- Carries both roller rows of a small slide table under its fixed housing.
- Datum: housing's front face x = 0, centre plane y = 0, roller height z = 0.
- Rollers 4 mm in diameter, 3.8 long, alternately crossed, in rows at y ±12. Their centres travel from x -2 to 54.5, their retainers from -5 to 57.5.
- The facing rails end at y ±12.5.
- Housing: seat 18.03 wide and 1.5 deep, floor at z 7.5; M6 screws come down at x 7 and 47; a 3 mm dowel stands 4 mm out at x 35.
- An M5 mounting screw with its key must pass at x 21.5.
- Below, the table's floor is at z -5. In front, a 27 x 13.5 window closes over the nose.
- End plates on M3 screws at y ±5.5 close the rows.
- Per roller 290 N, perhaps 760 in jolts. Clean, greased. 3,000 a year.

290 N on a 4 mm roller means about 1,400 MPa of contact pressure, and 760 N about 2,300, so the guide is O1 steel, milled soft, hardened to 61 HRC and ground on its raceways and seats.

It is 70 mm long, from x -11 to 59, so every roller stays on full raceway at both ends of travel. At 23 mm wide it leaves 1 mm to each rail. The 90 degree grooves have a relief at the root where the grinding wheel runs out, and open by 0.4 mm over their last 2 mm to let the rollers in.

The tongue is 1.8 mm high in a 1.5 mm seat. It touches the floor first, and the shoulders stay 0.3 mm clear. The seat aligns the guide, so the dowel hole is an easy 3.1 mm and only places it lengthwise. The M6 threads go right through, and a 9.5 mm hole passes the mounting screw's head.

The part in build123d (millimetres):

```python
"""Centre guide. Origin: its front end, at roller height."""

import math
from build123d import *

HEIGHT = 50
SIDES = (-1, 1)
PITCH = {3: 0.5, 4: 0.7, 5: 0.8, 6: 1}
TAP_DRILL = {3: 2.5, 4: 3.3, 5: 4.2, 6: 5.1}
PAST_THREAD = 2  # pitches of drilled hole under a blind thread
POINT = 140  # drill point
LEAD_IN = 0.3
MOUNT_X = (21.5, 66.5)
BOLT_ROOM = 9.5
GUIDE_SCREW_X = (7, 47)
GUIDE_DOWEL_X = 35
FLOOR = 9.5
DOWEL_SLIP = 3.1
ROLLER_D = 4
ROW_Y, RAIL_GAP = 12, 1
RAIL_H = 10
ROW_Z = FLOOR + RAIL_H / 2
VEE_DEPTH = ROLLER_D / math.sqrt(2) - RAIL_GAP / 2
VEE_LEAD, VEE_LEAD_L = 0.4, 2  # each end of a raceway opens out to let the rollers in
RELIEF_SLOT, RELIEF_DEPTH = 1, 2.3  # run-out for the grinding wheel
GUIDE_L, GUIDE_NOSE, GUIDE_UNDER, GUIDE_TOP = 70, 11, 10, 22
GUIDE_W = 2 * ROW_Y - RAIL_GAP
TONGUE_W, TONGUE_H = 18, 1.8  # locates the guide in a seat under the body
STEEL_EDGE = 0.4
GUIDE_STOPPER_Y = 5.5
STOPPER_THREAD = 6.5


def face_at(origin, outward):
    """The place of a feature on a face, its z pointing out of the metal."""
    return Plane(origin, z_dir=outward).location


def turned(*outline):
    """A solid of revolution about z, from its (radius, z) corners."""
    with BuildPart() as solid:
        with BuildSketch(Plane.XZ):
            Polygon(*outline, align=None)
        revolve(axis=Axis.Z)
    return solid.part


def hole(*steps, lead_in=LEAD_IN, pointed=False):
    """The room of a hole down from z = 0, in (diameter, depth) steps, with a chamfered mouth."""
    r = steps[0][0] / 2
    outline, top = [(0, 0)] + [(r + lead_in, 0)] * bool(lead_in), lead_in
    for d, depth in steps:
        outline += [(d / 2, -top), (d / 2, -depth)]
        top = depth
    tip = steps[-1][0] / 2 / math.tan(math.radians(POINT / 2))
    return turned(*outline, (0, -top - tip * pointed))


def drilled_depth(size, depth):
    return depth + PAST_THREAD * PITCH[size]


def blind_thread(size, depth):
    return hole((size, depth), (TAP_DRILL[size], drilled_depth(size, depth)), pointed=True)


def cut(room, places):
    with Locations(*places):
        add(room, mode=Mode.SUBTRACT)


def vee_groove(face_y, inward):
    """The section of a 90 degree raceway about z = 0, with the relief at its root."""
    with BuildSketch() as vee:
        Polygon((face_y, -VEE_DEPTH), (face_y, VEE_DEPTH), (face_y + inward * VEE_DEPTH, 0), align=None)
        with Locations((face_y + inward * RELIEF_DEPTH / 2, 0)):
            Rectangle(RELIEF_DEPTH, RELIEF_SLOT)
    return vee.sketch


def vee_mouth(end, inner, face_y, inward):
    """The lead-in of a raceway, from its end at x = end to its true section at x = inner."""
    with BuildPart() as mouth:
        for x, depth in ((end, VEE_DEPTH + VEE_LEAD), (inner, VEE_DEPTH)):
            with BuildSketch(Plane.YZ.offset(x)):
                Polygon((face_y, -depth), (face_y, depth), (face_y + inward * depth, 0), align=None)
        loft(ruled=True)
    return mouth.part


top, under = GUIDE_TOP - ROW_Z, GUIDE_UNDER - ROW_Z
with BuildPart() as guide:
    with BuildSketch(Plane.YZ) as section:
        with Locations((0, under)):
            Rectangle(GUIDE_W, top - TONGUE_H - under, align=(Align.CENTER, Align.MIN))
            Rectangle(TONGUE_W, top - under, align=(Align.CENTER, Align.MIN))
        levels = section.vertices().group_by(Axis.Y)
        chamfer(levels[0] + levels[-1], STEEL_EDGE)
        for side in SIDES:
            add(vee_groove(side * GUIDE_W / 2, -side), mode=Mode.SUBTRACT)
    extrude(amount=GUIDE_L)
    for side in SIDES:
        for end, inner in ((0, VEE_LEAD_L), (GUIDE_L, GUIDE_L - VEE_LEAD_L)):
            add(vee_mouth(end, inner, side * GUIDE_W / 2, -side), mode=Mode.SUBTRACT)
    cut(hole((DOWEL_SLIP, HEIGHT)), [Location((GUIDE_NOSE + GUIDE_DOWEL_X, 0, top))])
    cut(hole((6, HEIGHT)), [Location((GUIDE_NOSE + x, 0, top)) for x in GUIDE_SCREW_X])
    cut(hole((BOLT_ROOM, HEIGHT)), [Location((GUIDE_NOSE + MOUNT_X[0], 0, top))])  # way for the user's M5 screw
    cut(blind_thread(3, STOPPER_THREAD), [face_at((x, side * GUIDE_STOPPER_Y, 0), (out, 0, 0)) for x, out in ((0, -1), (GUIDE_L, 1)) for side in SIDES])

result = guide.part
```
